This part closes the underside of a freezer chest and is the lower skin of its insulation, 92.7 mm of rigid foam poured between it and the stainless chamber floor. With the chest's left end and front face as datum, the surrounding steel walls have their inner faces at 1.2 and 1528.8 mm along the length and at 1.2 and 804.8 mm across the depth; two 80 mm wide base rails run lengthwise underneath, centred 110 and 696 mm from the front, and on both lines M10 castor stems come up at 110 and 1005 mm and M10 levelling feet at 45 and 1470 mm. Contents of 2500 N can reach it as 625 N through each of four 60 mm square blocks, centred at 350 and 1180 mm along and 250 and 556 mm across; it stays near room temperature, and 400 are made a year.

A flat sheet does this job: it has to meet four walls, lie on two rails and keep the liquid foam in. I laser cut it from 1.5 mm DC01 in one piece, 1527.6 x 803.6 mm, so its edges reach the walls' inner faces for welding and no seam crosses the foam. It is powder coated after welding.

The sheet needn't carry the blocks by its own bending. Each block stands 70 mm inboard of the nearest rail's edge, and there the foam, bonded to this sheet and to the chamber floor, makes a sandwich 92.7 mm deep between the skins. The rails back it directly where castors and feet come through.

Eight 11 mm holes clear the M10 stems: four for castors and four for feet. They are cut in the same pass as the outline, so they keep their places relative to the edges.

The part in CadQuery (millimetres):

```python
"""Chest floor."""

import cadquery as cq

DEPTH = 806
CHEST = 1530
SHEET = 1.2
CHEST_FLOOR = 1.5
RAIL_Y = (110, DEPTH - 110)
CASTOR_X = (110, 1005, 1900)
CASTORS = [(x, y) for x in CASTOR_X for y in RAIL_Y]
LEVELLER_X = (45, CHEST - 60)
LEVELLERS = [(x, y) for x in LEVELLER_X for y in RAIL_Y]
CLEAR = {3: 3.4, 4: 4.5, 5: 5.5, 6: 6.6, 8: 9, 10: 11}

result = (
    cq.Workplane("XY", origin=(SHEET, SHEET, 0))
    .box(CHEST - 2 * SHEET, DEPTH - 2 * SHEET, CHEST_FLOOR, centered=False)
    .faces(">Z")
    .workplane(origin=(0, 0, 0))
    .pushPoints(CASTORS[:4] + LEVELLERS)
    .hole(CLEAR[10])
)
```
